- Encloses the brake's armature and the resolver at the back of a servo motor. It comes off whenever the resolver is changed.
- Datum: front face and axis; distances run rearward.
- Rear shield in front: register 56.97 across, 5 long, with O-ring.
- Cover behind, at 41: an equal register, pointing forward.
- Four M3 x 50 screws on a 75 circle at 45° pass from the cover to the shield and clamp everything between them.
- Inside, a carrier 56.4 across lies from 5.5 to 29. A cable runs in a channel on its outside and needs a lid.
- The main housing in front is sawn from a ribbed aluminium profile, 70 square with a 56.2 bore and a solid boss at each corner.
- No load but the screws' clamping; dust and water jets, IP65.
- Body no wider than 80; 400 needed a year.

This is a sealed tube with four screw holes, and the main housing's profile already has the right section. 400 pieces of 41 mm use only 16.4 m of it a year, too little for a die of their own. So I saw it from the same 6063-T6 bar, and the ribs match.

The bore is opened from 56.2 to 57 H7 right through, which serves both registers in one pass. It clears the carrier by 0.3 mm a side and closes the cable's channel. Each end has a 0.8 mm chamfer, so that the O-rings slide in without being cut.

The screws pass through 3.4 mm holes in the corner bosses. They lie outside the O-rings and need no seal. There are no threads, so repeated opening wears nothing here. The outside is painted.

The part in CadQuery (millimetres):

```python
"""Rear housing."""

import math
import cadquery as cq

FRAME = 70
HALF = FRAME / 2
REAR_X = 152
COVER_X = 193
REAR_L = COVER_X - REAR_X
SIDE_GROOVES = [(5.5, 9.7, 2.6), (13.8, 18.4, 4.3)]
FLAT_HALF, FLAT_H = 19.7, 34  # the flats at top and bottom lie 1 mm under the corner fins
CORNER_GROOVE = (FLAT_HALF, 24.3, 6.5)
FIN_OUT, BOSS_R, TIP_R = 25.8, 4, 0.5
NOTCH_R = 2.1  # a 4 mm cutter follows the same outline on the rear shield
BOLT_CIRCLE = 75
M3_CLEAR = 3.4
REAR_BORE = 57
RING_LEAD_IN = 0.8


def polar(r, angle):
    return r * math.cos(math.radians(angle)), r * math.sin(math.radians(angle))


def circle_of(d, angles):
    return [polar(d / 2, a) for a in angles]


CORNERS = circle_of(BOLT_CIRCLE, (45, 135, 225, 315))


def ribbed_quarter():
    """A quarter of the housing profile: fins at the side, a flat top, and a screw boss in the corner."""
    outline = cq.Workplane("XY").lineTo(HALF, 0)

    def arc(x, y):
        return outline.tangentArcPoint((x, y), relative=False)

    # side fins and grooves
    for low, high, depth in (*SIDE_GROOVES, CORNER_GROOVE):
        end_r = (high - low) / 2
        end_x = HALF - depth + end_r
        has_flanks = HALF - TIP_R - end_x > 1e-6  # the shallow groove is all arcs
        outline = outline.lineTo(HALF, low - TIP_R)
        outline = arc(HALF - TIP_R, low)
        if has_flanks:
            outline = outline.lineTo(end_x, low)
        outline = arc(end_x, high)
        if has_flanks:
            outline = outline.lineTo(HALF - TIP_R, high)
        outline = arc(HALF, high + TIP_R)
    outline = outline.lineTo(HALF, FIN_OUT - TIP_R)
    outline = arc(HALF - TIP_R, FIN_OUT)

    # screw boss, with a notch on each side
    c = CORNERS[0][0]
    notch_y = FIN_OUT + NOTCH_R
    notch_x = c + math.sqrt((BOSS_R + NOTCH_R) ** 2 - (notch_y - c) ** 2)
    share = BOSS_R / (BOSS_R + NOTCH_R)
    touch_x = c + (notch_x - c) * share
    touch_y = c + (notch_y - c) * share
    outline = outline.lineTo(notch_x, FIN_OUT)
    outline = arc(touch_x, touch_y)
    outline = arc(touch_y, touch_x)
    outline = arc(FIN_OUT, notch_x)

    # corner fin, groove and flat at the top
    low, high, depth = CORNER_GROOVE
    end_y = HALF - depth + (high - low) / 2
    outline = outline.lineTo(FIN_OUT, HALF - TIP_R)
    outline = arc(FIN_OUT - TIP_R, HALF)
    outline = outline.lineTo(high + TIP_R, HALF)
    outline = arc(high, HALF - TIP_R)
    outline = outline.lineTo(high, end_y)
    outline = arc(low, end_y)
    outline = outline.lineTo(low, FLAT_H - TIP_R)
    outline = arc(low - TIP_R, FLAT_H)
    return outline.lineTo(0, FLAT_H).close()


bore = REAR_BORE / 2
housing = (
    ribbed_quarter()
    .extrude(REAR_L)  # its top is like the main housing's
    .mirror("XZ", union=True)  # the underside is like the top
    .mirror("YZ", union=True)
)
ring_bore = (
    cq.Workplane("XZ")
    .polyline([(0, 0), (bore + RING_LEAD_IN, 0), (bore, RING_LEAD_IN), (bore, REAR_L - RING_LEAD_IN),
               (bore + RING_LEAD_IN, REAR_L), (0, REAR_L)])
    .close()
    .revolve(360, (0, 0, 0), (0, 1, 0))
)
screw_holes = cq.Workplane("XY").pushPoints(CORNERS).circle(M3_CLEAR / 2).extrude(REAR_L)

result = housing.cut(ring_bore).cut(screw_holes)
```
